A hobby servo needs a base that closes its body, steadies the circuit board and backs up the motor if the servo is dropped. We build 100,000 a year. Heights run from the underside; y runs toward the lead from the output axis; mm.
- Body seam at 4.2: outline 20.2 x 40.6, centred on y -10.2. The body has a rebate 0.6 high, 0.65 in from its outer face.
- Motor back at 3.5, centred on y -20.45, 17 across. Two solder tags, 11 apart across the case, reach down to 2.1, and a 5 mm boss to 2.5.
- Board 1 mm thick, underside at 8. It's pressed up against ledges that reach in from the side walls to x ±7.7, at y -8 and 4.4.
- Four 2 mm screws on 15.2 x 35.6, same centre as the outline; heads 3.2 across and 1.3 high bear at 1.5 and must not touch the bench.
- Lead grommet: half of a 5.8 x 3 opening, centred on the seam in the +y end.
- Keep dust out at the seam.

The base is a shallow tray, injection moulded in PA6-GF30 with a 1.2 mm floor. A tongue 0.6 mm high enters the body's rebate with 0.08 mm of play a side, which locates the base and gives dust a bent path.

The board must not rattle, yet moulded heights vary. Four posts therefore end in small pips that stand 0.25 mm too high and crush against the board as the screws draw the base up. An excess of 0.05 mm would be too little: a 1 mm board is sold to ±0.1 mm, and one of 0.9 mm would lie 0.05 mm loose even between perfect mouldings. The pips are 0.5 mm high: a 0.9 mm board crushes them by 0.15 mm and a 1.1 mm board by 0.35 mm, which leaves 0.15 mm for the mouldings either way. At some 150 MPa the thick board takes about 55 N a pip, which a 2 mm screw gives with ease. Ribs tie the posts to the walls as far as the seam.

Behind the motor stand two arc ribs, 0.9 mm thick, placed between the solder tags. They stop 0.3 mm short of the can, so they carry nothing in use and catch it in a drop. Alone they wouldn't spare the tags, which hang only 2.1 - 1.8 = 0.3 mm above the floor and would strike it just as the can meets the ribs. The floor therefore has a recess 3 mm square and 0.3 mm deep under each tag; that leaves 0.9 mm of floor there, and the tags 0.3 mm clear when the can lands.

Low feet, 0.6 mm high, surround the screw holes. The heads sit in 3.4 mm pockets and stay 0.2 mm clear of the bench. The sides lean in by 1.5 degrees, for release from the mould.

The model, in build123d:

```python
"""Bottom cover."""

import math
from build123d import *

CASE_W, CASE_L, CASE_R = 19.8, 40.2, 1.0  # at the upper seam
CASE_Y = -10.2  # middle of the case, from the output axis
WALL = 1.2
DRAFT, COVER_DRAFT = 0.5, 1.5
FOOT_H, LOWER_SEAM, UPPER_SEAM = 0.6, 4.2, 25.5
FOOT_D, FOOT_BLEND_R = 4.2, 2.0  # the feet rise gently from the base
EDGE_R = 0.4
SEAM_BREAK = 0.15
INSIDE_R, ROOM_R = 0.3, 0.5
JOINT_PLAY = 0.08  # a side, at the tongue
CRUSH = 0.25  # how far the pips stand too high, to be crushed against boards of 0.9 to 1.1
TONGUE_H, TONGUE_INSET = 0.6, 0.65
FLARE = (UPPER_SEAM - LOWER_SEAM) * math.tan(math.radians(DRAFT))
FLOOR_Z = FOOT_H + WALL
TONGUE_Z = LOWER_SEAM + TONGUE_H
END_Y = CASE_Y + CASE_L / 2 + FLARE  # the lead's end wall, at the lower seam
SCREW_HEAD_D = 3.2
SCREWS_ACROSS, SCREWS_ALONG, SCREW_SEAT_Z = 15.2, 35.6, 1.5
SCREW_CLEAR_D = 2.2
COLUMN_R = 2.15
STAGES = ((0.3, 10, 53), (0.3, 12, 48), (0.3, 12, 48), (0.4, 13, 42))
CENTRES = [m * (pinion + wheel) / 2 for m, pinion, wheel in STAGES]
CENTRE_Y = -CENTRES[3]
MOTOR_Y = CENTRE_Y - CENTRES[0]
MOTOR_D = 17.0
MOTOR_L = 20.0
MOTOR_FACE_Z = 23.5
MOTOR_TAGS = 11.0
RIB_T = 0.9
MOTOR_BACK_PLAY = 0.3
TAG_RECESS_W, TAG_RECESS_DEPTH = 3.0, 0.3  # in the floor, under the motor's solder tags
MOTOR_BACK_Z = MOTOR_FACE_Z - MOTOR_L
BOARD_Z = 8.0
LEDGE_X, LEDGE_YS, LEDGE_W, POST_W = 7.6, (-8.0, 4.4), 1.2, 1.6
PIP_D, PIP_H = 0.8, 0.5  # crushed against the board as the base is screwed on
NOTCH_W, NOTCH_H, NOTCH_R = 5.8, 3.0, 0.5
UP = (Align.CENTER, Align.CENTER, Align.MIN)


def level(z):
    return Plane.XY.offset(z)


def hanging(z):
    """A plane at that height from which features grow downward."""
    return Plane((0, 0, z), x_dir=(-1, 0, 0), z_dir=(0, 0, -1))


def across(y):
    """A plane across the lead, facing +Y."""
    return Plane((0, y, 0), x_dir=(-1, 0, 0), z_dir=(0, 1, 0))


def edges_at(shape, z):
    return shape.edges().filter_by(lambda e: abs(e.bounding_box().min.Z - z) < 1e-3 and abs(e.bounding_box().max.Z - z) < 1e-3)


SCREW_PLACES = [(sx * SCREWS_ACROSS / 2, CASE_Y + sy * SCREWS_ALONG / 2) for sx in (-1, 1) for sy in (-1, 1)]


def plan(plane, inset=0.0):
    """The case's outline at the upper seam, set in by so much."""
    with BuildSketch(plane) as outline:
        with Locations((0, CASE_Y)):
            RectangleRounded(CASE_W - 2 * inset, CASE_L - 2 * inset, max(CASE_R - inset, EDGE_R))
    return outline.sketch


def room_plan(plane, inset, column_r, corner_r=ROOM_R):
    """The outline inside the walls, less the four screw columns."""
    with BuildSketch(plane) as outline:
        with Locations((0, CASE_Y)):
            Rectangle(CASE_W - 2 * inset, CASE_L - 2 * inset)
            with GridLocations(SCREWS_ACROSS + 2 * column_r, SCREWS_ALONG + 2 * column_r, 2, 2):
                RectangleRounded(4 * column_r, 4 * column_r, column_r, mode=Mode.SUBTRACT)
        if corner_r:
            fillet(outline.vertices().filter_by(lambda v: max(abs(v.X) - CASE_W / 2, abs(v.Y - CASE_Y) - CASE_L / 2) > -inset - 1e-3), corner_r)
    return outline.sketch


def drafted(sketch, height, end_r=0.0):
    """A prism from the sketch whose sides lean in by the mould's draft, with its far edge rounded."""
    base = Plane(sketch.face())
    with BuildPart() as prism:
        extrude(sketch, height)
        draft(prism.faces().filter_by(lambda f: abs(f.normal_at().Z) < 0.5), base, DRAFT)
        if end_r:
            fillet(edges_at(prism, base.offset(height).origin.Z), end_r)
    return prism.part


def grommet_notch():
    with BuildSketch(across(END_Y - 2 * WALL)) as notch:
        with Locations((0, LOWER_SEAM)):
            RectangleRounded(NOTCH_W, NOTCH_H, NOTCH_R)
    return notch.sketch


run = math.sqrt(FOOT_H * (4 * FOOT_BLEND_R - FOOT_H))
with BuildPart() as relief:
    with Locations((0, CASE_Y)):
        Box(2 * CASE_W, 2 * CASE_L, FOOT_H, align=UP)
    with BuildPart(mode=Mode.PRIVATE) as foot:
        with BuildSketch(Plane.XZ):
            with BuildLine():
                rim, waist, toe = (FOOT_D / 2, 0), (FOOT_D / 2 + run / 2, FOOT_H / 2), (FOOT_D / 2 + run, FOOT_H)
                TangentArc(rim, waist, tangent=(1, 0))
                TangentArc(toe, waist, tangent=(-1, 0))
                Polyline(toe, (0, FOOT_H), (0, 0), rim)
            make_face()
        revolve(axis=Axis.Z)
    with Locations(*SCREW_PLACES):
        add(foot.part, mode=Mode.SUBTRACT)
with BuildPart() as base:
    extrude(plan(hanging(LOWER_SEAM), -FLARE), LOWER_SEAM, taper=COVER_DRAFT)
    chamfer(edges_at(base, LOWER_SEAM), SEAM_BREAK)
    add(relief.part, mode=Mode.SUBTRACT)
    sides = base.faces().filter_by(lambda f: f.bounding_box().size.Z > 2 * FOOT_H)
    fillet(sides.edges().filter_by(lambda e: e.bounding_box().max.Z < FOOT_H + 0.01), EDGE_R)

    # Tongue and room
    extrude(plan(level(LOWER_SEAM), TONGUE_INSET + JOINT_PLAY - FLARE), TONGUE_H)
    add(drafted(room_plan(hanging(TONGUE_Z), WALL + JOINT_PLAY - FLARE, COLUMN_R - 0.1), TONGUE_Z - FLOOR_Z, INSIDE_R), mode=Mode.SUBTRACT)
    extrude(grommet_notch(), 3 * WALL, mode=Mode.SUBTRACT)

    # Two arc ribs stand behind the motor, and four posts hold the board on its ledges
    with BuildSketch(level(FLOOR_Z)):
        with Locations((0, MOTOR_Y)):
            Circle(MOTOR_TAGS / 2)
            Circle(MOTOR_TAGS / 2 - RIB_T, mode=Mode.SUBTRACT)
            Rectangle(MOTOR_TAGS / 2, MOTOR_D, mode=Mode.INTERSECT)
    extrude(amount=MOTOR_BACK_Z - MOTOR_BACK_PLAY - FLOOR_Z)
    posts, post_top = [(s * LEDGE_X, y) for s in (-1, 1) for y in LEDGE_YS], BOARD_Z + CRUSH - PIP_H
    with BuildSketch(level(FLOOR_Z)):
        with Locations(*posts):
            Rectangle(POST_W, LEDGE_W)
    extrude(amount=post_top - FLOOR_Z, taper=DRAFT)
    with Locations(level(post_top)), Locations(*posts):
        Cone(PIP_D / 2, PIP_D / 4, PIP_H, align=UP)
    with BuildSketch(level(FLOOR_Z)):
        with Locations(*[(s * (LEDGE_X + LEDGE_W), y) for s in (-1, 1) for y in LEDGE_YS]):
            Rectangle(LEDGE_W, RIB_T)
        with Locations(*[(s * (LEDGE_X + LEDGE_W / 2), LEDGE_YS[1] + RIB_T) for s in (-1, 1)]):
            Rectangle(2 * LEDGE_W, LEDGE_W)
    extrude(amount=LOWER_SEAM - FLOOR_Z)

    # Two recesses keep the solder tags off the floor when the ribs catch the motor
    with BuildSketch(level(FLOOR_Z)):
        with Locations(*[(s * MOTOR_TAGS / 2, MOTOR_Y) for s in (-1, 1)]):
            Rectangle(TAG_RECESS_W, TAG_RECESS_W)
    extrude(amount=-TAG_RECESS_DEPTH, mode=Mode.SUBTRACT)

    with Locations(hanging(0)), Locations(*SCREW_PLACES):
        CounterBoreHole(SCREW_CLEAR_D / 2, SCREW_HEAD_D / 2 + 0.1, SCREW_SEAT_Z, TONGUE_Z)

result = base.part
```
